Please design the link between the ball nut and the foot in our powered ankle. All heights are from the foot pin's axis, upward along the screw.

Below, a lined bush, 14 mm outside and 15 long, turns on the foot's pin. It sits in a slot 15.4 mm wide whose floor is 10 mm under the axis. The slot's cheeks rise 9.5 mm above the axis and tilt about the pin, from 10 degrees one way to 38 the other. At 38 degrees their rounded rear corners stand 9.9 mm above it.

Above, the ball nut has a body of 23 mm and a nose threaded M20 x 1, 7.5 long. The nut's shoulder rests at 39.1 mm. The 14 mm screw comes down through the nut, and at the end of travel its tip is only 8.9 mm above the axis.

A step pulls with 3.5 kN, and the heel pushes with 1.2, or 3.25 at proof load. If the holding brake slips, the pull reaches 6.8 kN. The place is greasy and may be damp. Quantity: 200 a year.

The screw has to dive almost down to the pin, so the link becomes a tube with an eye at its foot. I turn it from 420 stainless and mill the eye.

The bore is 14.5 mm and ends 8.5 above the axis. That clears the screw's tip by 0.4 and leaves 1.5 mm over the bush's seat. The tube is 17.5 mm outside and opens to 23.5 round the M20 x 1 thread.

The eye is 15 mm wide, to pass the slot, with a radius of 9.5. Beside the bush there is 2 x 2.5 x 15 = 75 mm² of steel, or 47 MPa in a step.

Where the round bore meets the eye's flats only a 0.25 mm skin would stay. An 8 x 4 slot through each flat removes it and vents the space under the screw. About 50 mm² is left there: 70 MPa on average in a step and 136 when the brake slips, with higher peaks at the slots' ends. At the heel's proof load I estimate those peaks close to yield, so that is to be tested.

The same slots give the foot's cheeks room. The tube is wider than the gap between the cheeks and overhangs the eye's flats from 10 mm above the axis. The tilted cheeks reach 9.91, but they do so under the slots, which are open up to 12.5. What is left of the overhang starts 3.9 mm in front of and behind the axis, where the cheeks reach 9.4 at most: 10 - 9.4 leaves 0.6 mm.

The part in CadQuery (millimetres):

```python
"""Nut sleeve."""

import math
import cadquery as cq

ANKLE_Z = 54  # z of the ankle's axis in the whole leg; the part itself is drawn from the foot pin's axis
FOOT_SLOPE = 12  # the foot plate rises toward the heel; foot sizes (u, w) run along and square to it, from the ankle's axis
LEVER = (32, -11.5)  # the foot pin's axis from the ankle's, as (u, w)
PIN_Z = ANKLE_Z + LEVER[0] * math.sin(math.radians(FOOT_SLOPE)) + LEVER[1] * math.cos(math.radians(FOOT_SLOPE))
LEAD_IN = 0.4
PIN_D = 12
PIN_SEAT = PIN_D + 2
NOSE_D = 20
NOSE_L = 7.5
NOSE_Z = 88.5
SLEEVE_D, SLEEVE_MOUTH, SLEEVE_BORE, SLEEVE_FLOOR, MOUTH_CONE = 17.5, 23.5, 14.5, 8.5, (15, 11)
VENT = (8, 4)  # a slot through each flat of the eye, where the sleeve's bore would leave a skin
EYE_W, EYE_R, EYE_H, EYE_BLANK, EYE_CONE = 15, 9.5, 10, 24.5, 2  # 75 mm2 of steel beside the bush: 47 MPa in a step
NOSE_BORE = NOSE_L + 2


def sleeve_side():
    """As it is turned, from the eye's end: radius and z."""
    top = NOSE_Z - PIN_Z
    return [(EYE_BLANK / 2, -EYE_R - 0.5), (EYE_BLANK / 2, EYE_CONE), (SLEEVE_D / 2, EYE_H), (SLEEVE_D / 2, top - MOUTH_CONE[0]), (SLEEVE_MOUTH / 2, top - MOUTH_CONE[1]), (SLEEVE_MOUTH / 2, top)]


top = NOSE_Z - PIN_Z
eye = (
    cq.Workplane("YZ")
    .moveTo(-EYE_R, 0)
    .threePointArc((0, -EYE_R), (EYE_R, 0))
    .lineTo(EYE_R, EYE_H)
    .lineTo(-EYE_R, EYE_H)
    .close()
    .extrude(EYE_W / 2, both=True)
)
blank = cq.Workplane("XY", origin=(0, 0, EYE_H)).circle(EYE_BLANK / 2).extrude(top)
turned = (
    cq.Workplane("XZ")
    .polyline([(0, sleeve_side()[0][1]), *sleeve_side(), (0, top)])
    .close()
    .revolve(360, (0, 0), (0, 1))
)
vent = (
    cq.Workplane("YZ", origin=(0, 0, SLEEVE_FLOOR + VENT[1] / 2))
    .slot2D(*VENT)
    .extrude(SLEEVE_D, both=True)
)

sleeve = (
    eye.union(blank)
    .intersect(turned)
    .copyWorkplane(cq.Workplane("XY", origin=(0, 0, top)))
    .cboreHole(SLEEVE_BORE, NOSE_D, NOSE_BORE, top - SLEEVE_FLOOR)  # M20 x 1 for the ball nut's nose
    .cut(vent)
)
for plane, side in (("ZY", -1), ("YZ", 1)):
    sleeve = (
        sleeve.copyWorkplane(cq.Workplane(plane, origin=(side * EYE_W / 2, 0, 0)))
        .cskHole(PIN_SEAT, PIN_SEAT + 2 * LEAD_IN, 90, EYE_W / 2)
    )

result = sleeve
```
